A folding drone's frame needs a corner that joins side beam to end beam and carries an arm's hinge; 240 a year, outdoors. Datum: middle of the arm's face; x away along the side beam, y outboard.

- Beams, 20 × 60 outside, 17 × 54 inside: side on y −48.9, to x −62.6; end on x 31.4, to y −81.9.
- Vertical screws, both faces: M5 x −94.6, −72.6; M4 x −49.6; M6 through, y −89.9, −129.9.
- Arm: u 50° from x; v (−0.759, 0.637, 0.139); w square to both. Eye 32 high; pin 10/14, head 16 A/F: u 6, v 40. Latch pin 16 × 40: u −15, v −45; its M8 stud swings 30° outward. The stud's tail ends 10 mm behind the pin's axis as drawn, and 11.5 mm once the latch is set 0.3 mm shorter (1.2 turns; M8 × 1.25 in this pin, M8 × 1 at the far end).
- Cables: 15 mm conduit through the face, grommet 38.8 × 3, liner 37.7 × 6; bundles up to 9 mm into the side beam, z ±6.5.
- Loads: pin 7.5 kN, latch 5.5 kN, pads 10 kN (v 5–17, w ±20–26).

Two beams and a leaning hinge have to meet in one stiff piece, so I mill it from a 7075-T6 block.

The spigots are 16.5 × 53.5 mm, which leaves 0.25 mm a side for epoxy. They reach 39 mm into the side beam and 56 mm into the end beam, past every screw. Webs 38 mm high lead back from the head. The head is 54 mm high, so the arm's pads land on solid face.

The fork opens 32.3 mm for the 32 mm eye. Its plain lug is 11 mm thick: if it took the whole pin load, 7,500 / (11 × 10) gives 68 MPa. A slot 16.4 mm wide in the other lug stops the pin's head from turning.

The stud's slot is open to the outside so that the stud can swing clear. It is sized for a set latch. A slot only as deep as the head, 26 mm, would end 11 mm behind the pin's axis, and the 11.5 mm tail would run 0.5 mm into the web, 1 mm as it swings. So the slot goes 28 mm deep from the face, which leaves the swinging tail 1 mm. An inner end at v −36.8 would suit a 10 mm tail but stop this one at about 24°; at v −36 it swings its full 30°. The last 2 mm of depth lie in the web, which is still 2.9 mm thick behind the slot's inner end. There the outer end is round too, so that a 12 mm cutter can mill the whole slot from the face. The 38 mm bore is 8.6 mm deep, so liner and grommet, 9 mm together, are nipped by 0.4 mm.

The model, in CadQuery:

```python
"""Right corner."""

import math
import cadquery as cq

sin = lambda degrees: math.sin(math.radians(degrees))
cos = lambda degrees: math.cos(math.radians(degrees))
tan = lambda degrees: math.tan(math.radians(degrees))
DOWN = (0, 0, -1)
SIGNS = (1, -1)
PITCH = {4: 0.7, 5: 0.8}  # ISO 261 coarse
CLEAR = {6: 6.6}  # ISO 273 medium
MOTOR_X, MOTOR_Y = 865, 845  # wheelbase 2418; all four arms are alike
ARM_ANGLE, ARM_L = 50, 850  # from the x axis; hinge face to rotor axis
HINGE_LEAN = 8
JOINT_X, JOINT_Y = MOTOR_X - ARM_L * cos(ARM_ANGLE), MOTOR_Y - ARM_L * sin(ARM_ANGLE)
BEAM_W, BEAM_H, BEAM_WEB, BEAM_FLANGE = 20, 60, 1.5, 3
SIDE_Y, SIDE_HALF = 145, 256
END_X, END_HALF = 350, 112
BAY_X, BAY_SCREW = 224, 45  # middle of each battery bay, and the screws to both sides of it
SPIGOT_SCREWS_X = (BAY_X, 246)
SPIGOT_PLAY = 0.25  # a side: it takes up the scatter of the extrusion, and is filled with epoxy in the frame's jig
SPIGOT_W, SPIGOT_H = BEAM_W - 2 * BEAM_WEB - 2 * SPIGOT_PLAY, BEAM_H - 2 * BEAM_FLANGE - 2 * SPIGOT_PLAY
SIDE_SPIGOT_X, END_SPIGOT_Y, SPIGOT_SLOT_W = 217, 56, 11.5
SIDE_SHOULDER_X, END_SHOULDER_Y = 277, 120
LINK_H, CORNER_R = 38, 6.5
HEAD_T, HEAD_H = 26, 54
CORNER_BORE, CORNER_STEP_D, SIDE_PASSAGE_D, SIDE_PASSAGE_Z = 38, 34, 11, 6.5
PIVOT_U, PIVOT_V, LUG_R = 6, 40, 12
FORK_PLAY, FORK_V, FORK_DEPTH = 0.3, 26, 9
EYE_H = 30
PIN_D = 10
PIN_JOURNAL_D = 14
HEAD_SLOT_W = 16.4
HEAD_SLOT_DEPTH = 3
BUSH_FLANGE_T = 1
FORK_SEAT = EYE_H / 2 + BUSH_FLANGE_T
BORE_LINER_L = 6
GROMMET_T = 3
GROMMET_NIP = 0.4
GROMMET_U = GROMMET_NIP - BORE_LINER_L - GROMMET_T  # the step in the corner's bore
LATCH_V = -45
LATCH_EDGE_V = -57
LONG_PIN_U = -15
LATCH_PIN_D = 16
STUD_D = 8
STUD_TAIL = 11.5  # behind the pin's axis, once the latch is set
STUD_SWING = 30
SLOT_W = 12.5
STUD_SLOT_DEPTH = 28  # from the face, into the web: the tail reaches 12 behind the pin's axis as it swings, and has 1 to spare
LEG_Y = 84
LEG_BOLTS_Y = (LEG_Y - 20, LEG_Y + 20)


def outline(corners, plane):
    """A closed wire through corners (x, y) or (x, y, radius)."""
    points, runs = [cq.Vector(c[0], c[1]) for c in corners], []
    for k, (corner, here) in enumerate(zip(corners, points)):
        radius = corner[2] if len(corner) > 2 else 0
        if not radius:
            runs.append([here])
            continue
        back, on = (points[k - 1] - here).normalized(), (points[(k + 1) % len(points)] - here).normalized()
        half = math.degrees(back.getAngle(on)) / 2
        runs.append([here + back * (radius / tan(half)), here + (back + on).normalized() * (radius / sin(half) - radius), here + on * (radius / tan(half))])
    last = runs[0][-1]
    path = cq.Workplane(plane).moveTo(last.x, last.y)
    for run in runs[1:] + runs[:1]:
        if (run[0] - last).Length > 1e-6:
            path = path.lineTo(run[0].x, run[0].y)
        if len(run) == 3:
            path = path.threePointArc((run[1].x, run[1].y), (run[2].x, run[2].y))
        last = run[-1]
    return path.close()


def both_sides(half):
    """The whole outline, anticlockwise, from its half on +y."""
    return [(c[0], -c[1], *c[2:]) for c in half] + half[::-1]


def oblong(x0, x1, y0, y1, radius=0):
    return [(x0, y0, radius), (x1, y0, radius), (x1, y1, radius), (x0, y1, radius)]


def prism(corners, start, end, plane):
    seat = cq.Plane(plane.toWorldCoords((0, 0, start)), plane.xDir, plane.zDir)
    return outline(corners, seat).extrude(end - start)


def post(d, start, end, plane):
    """A cylinder square to the plane."""
    return cq.Workplane(plane).workplane(offset=start).circle(d / 2).extrude(end - start)


def hole(at, along, d, depth):
    """A drilled hole."""
    return post(d, -0.5, depth, cq.Plane(at, normal=along))


def tapped(at, along, size, length):
    """A tapped hole, drilled three pitches deeper than its thread."""
    pitch = PITCH[size]
    return hole(at, along, round(size - pitch + 0.01, 1), length + 3 * pitch).union(hole(at, along, size, length))


# u, v and w of the arm, from the middle of its hinge face
ARM_U = cq.Vector(cos(ARM_ANGLE), sin(ARM_ANGLE), 0)
ARM_V = cq.Vector(-sin(ARM_ANGLE) * cos(HINGE_LEAN), cos(ARM_ANGLE) * cos(HINGE_LEAN), sin(HINGE_LEAN))

CORNER_PLAN = cq.Plane((-JOINT_X, -JOINT_Y, 0))  # the corner's origin is the middle of its hinge face
CORNER_HINGE = cq.Plane((0, 0, 0), ARM_U, ARM_U.cross(ARM_V))
CORNER_FACE = cq.Plane((0, 0, 0), ARM_V, ARM_U)
CORNER_HOLES = [
    *[tapped((x - JOINT_X, SIDE_Y - JOINT_Y, s * SPIGOT_H / 2), (0, 0, -s), 5, 10.5) for x in SPIGOT_SCREWS_X for s in SIGNS],
    *[tapped((BAY_X + BAY_SCREW - JOINT_X, SIDE_Y - JOINT_Y, s * BEAM_H / 2), (0, 0, -s), 4, 11) for s in SIGNS],
    *[hole((END_X - JOINT_X, y - JOINT_Y, SPIGOT_H / 2), DOWN, CLEAR[6], SPIGOT_H) for y in LEG_BOLTS_Y]]
CORNER_PASSAGES = [hole((SIDE_SPIGOT_X - JOINT_X, SIDE_Y - JOINT_Y, s * SIDE_PASSAGE_Z), (1, 0, 0), SIDE_PASSAGE_D, SIDE_SHOULDER_X - SIDE_SPIGOT_X) for s in SIGNS]
CORNER_PIN_HOLES = [hole(CORNER_HINGE.toWorldCoords((u, v, HEAD_H / 2)), CORNER_HINGE.zDir * -1, d, depth)
                    for u, v, d, depth in ((PIVOT_U, PIVOT_V, PIN_JOURNAL_D, HEAD_H / 2 - FORK_SEAT), (PIVOT_U, PIVOT_V, PIN_D, HEAD_H), (LONG_PIN_U, LATCH_V, LATCH_PIN_D, HEAD_H))]
HEAD_SLOT = [(PIVOT_U - 11, PIVOT_V - HEAD_SLOT_W / 2, 4.2), (PIVOT_U + LUG_R + 1, PIVOT_V - HEAD_SLOT_W / 2), (PIVOT_U + LUG_R + 1, PIVOT_V + HEAD_SLOT_W / 2), (PIVOT_U - 11, PIVOT_V + HEAD_SLOT_W / 2, 4.2)]
STUD_TAIL_SWING = (STUD_TAIL - 0.6) * sin(STUD_SWING) + STUD_D / 2 * cos(STUD_SWING) + 0.1  # the tail of the stud meets the end of its slot just past its full swing


def head_back(v):
    """A point in plan on the back of the corner's head."""
    return JOINT_X - HEAD_T * cos(ARM_ANGLE) - v * sin(ARM_ANGLE), JOINT_Y - HEAD_T * sin(ARM_ANGLE) + v * cos(ARM_ANGLE)


def open_slot(end_v):
    """The stud's slot in v and w, open to the outside. Its outer end, past the head, is round where it lies in the web."""
    return oblong(LATCH_EDGE_V - 1 - SLOT_W / 2, end_v, -SLOT_W / 2, SLOT_W / 2, SLOT_W / 2)


def make_right_corner():
    """Joins a side beam to an end beam and carries the fork of an arm. Turned over, the rear one serves at the front."""
    side_in, side_out, end_in, end_out = SIDE_Y - SPIGOT_W / 2, SIDE_Y + SPIGOT_W / 2, END_X - SPIGOT_W / 2, END_X + SPIGOT_W / 2
    web_meets_head = (head_back(0)[0] - SIDE_SHOULDER_X) / sin(ARM_ANGLE)
    beam_meets_head = (head_back(0)[0] - end_out) / sin(ARM_ANGLE)
    # head and lugs
    piece = prism(both_sides([(LATCH_EDGE_V, HEAD_H / 2, 2), (PIVOT_V + LUG_R, HEAD_H / 2)]), -HEAD_T, 0, CORNER_FACE)
    lug = [(0, PIVOT_V - LUG_R), (PIVOT_U + LUG_R, PIVOT_V - LUG_R, LUG_R), (PIVOT_U + LUG_R, PIVOT_V + LUG_R, LUG_R), (0, PIVOT_V + LUG_R)]
    piece = piece.union(prism(lug, -HEAD_H / 2, HEAD_H / 2, CORNER_HINGE))
    # webs back to the beams
    side_web = [(SIDE_HALF, side_in), (SIDE_SHOULDER_X, side_in, 2), (*head_back(web_meets_head), CORNER_R), head_back(0), (JOINT_X - 10, JOINT_Y - 10), head_back(PIVOT_V + 8), (*head_back(PIVOT_V + 4), CORNER_R),
                (SIDE_HALF + 8, side_out, CORNER_R), (SIDE_HALF, side_out)]
    end_web = [(end_in, END_HALF), (end_out, END_HALF), head_back(beam_meets_head), head_back(-20), (end_in, END_SHOULDER_Y + 2, CORNER_R)]
    piece = (
        piece
        .union(prism(side_web, -LINK_H / 2, LINK_H / 2, CORNER_PLAN))
        .union(prism(end_web, -LINK_H / 2, LINK_H / 2, CORNER_PLAN))
    )
    # shoulders, and the spigots that go into the beams
    side_shoulder = [(SIDE_HALF, side_in), (SIDE_SHOULDER_X, side_in, 2), (SIDE_SHOULDER_X, side_out, 2), (SIDE_HALF, side_out)]
    side_spigot = [(SIDE_SPIGOT_X, side_in, 2), (SIDE_HALF, side_in), (SIDE_HALF, side_out), (SIDE_SPIGOT_X, side_out, 2)]
    end_spigot = [(end_in, END_SPIGOT_Y, 2), (end_out, END_SPIGOT_Y, 2), (end_out, END_HALF), (end_in, END_HALF)]
    spigot_slot = oblong(END_X - SPIGOT_SLOT_W / 2, END_X + SPIGOT_SLOT_W / 2, LEG_BOLTS_Y[0] + 7, LEG_BOLTS_Y[1] - 7, 5.4)
    piece = (
        piece
        .union(prism(side_shoulder, -BEAM_H / 2, BEAM_H / 2, CORNER_PLAN))
        .union(prism(oblong(end_in, end_out, END_HALF, END_SHOULDER_Y), -BEAM_H / 2, BEAM_H / 2, CORNER_PLAN))
        .union(prism(side_spigot, -SPIGOT_H / 2, SPIGOT_H / 2, CORNER_PLAN))
        .union(prism(end_spigot, -SPIGOT_H / 2, SPIGOT_H / 2, CORNER_PLAN))
        .cut(prism(spigot_slot, -BEAM_H / 2, BEAM_H / 2, CORNER_PLAN))
    )
    # fork, stud slot, cable way, and the slot that traps the pin's head
    fork = [(FORK_V, -FORK_SEAT, 4.2), (PIVOT_V + LUG_R + 1, -FORK_SEAT), (PIVOT_V + LUG_R + 1, FORK_SEAT + FORK_PLAY), (FORK_V, FORK_SEAT + FORK_PLAY, 4.2)]
    piece = (
        piece
        .cut(prism(fork, -FORK_DEPTH, PIVOT_U + LUG_R + 1, CORNER_FACE))
        .cut(prism(open_slot(LATCH_V + STUD_TAIL_SWING), -STUD_SLOT_DEPTH, 1, CORNER_FACE))
        .cut(post(CORNER_STEP_D, -HEAD_T, 1, CORNER_FACE))
        .cut(post(CORNER_BORE, GROMMET_U, 1, CORNER_FACE))
        .cut(prism(HEAD_SLOT, HEAD_H / 2 - HEAD_SLOT_DEPTH, HEAD_H / 2 + 1, CORNER_HINGE))
    )
    for h in CORNER_HOLES + CORNER_PASSAGES + CORNER_PIN_HOLES:
        piece = piece.cut(h)
    return piece


result = make_right_corner()
```
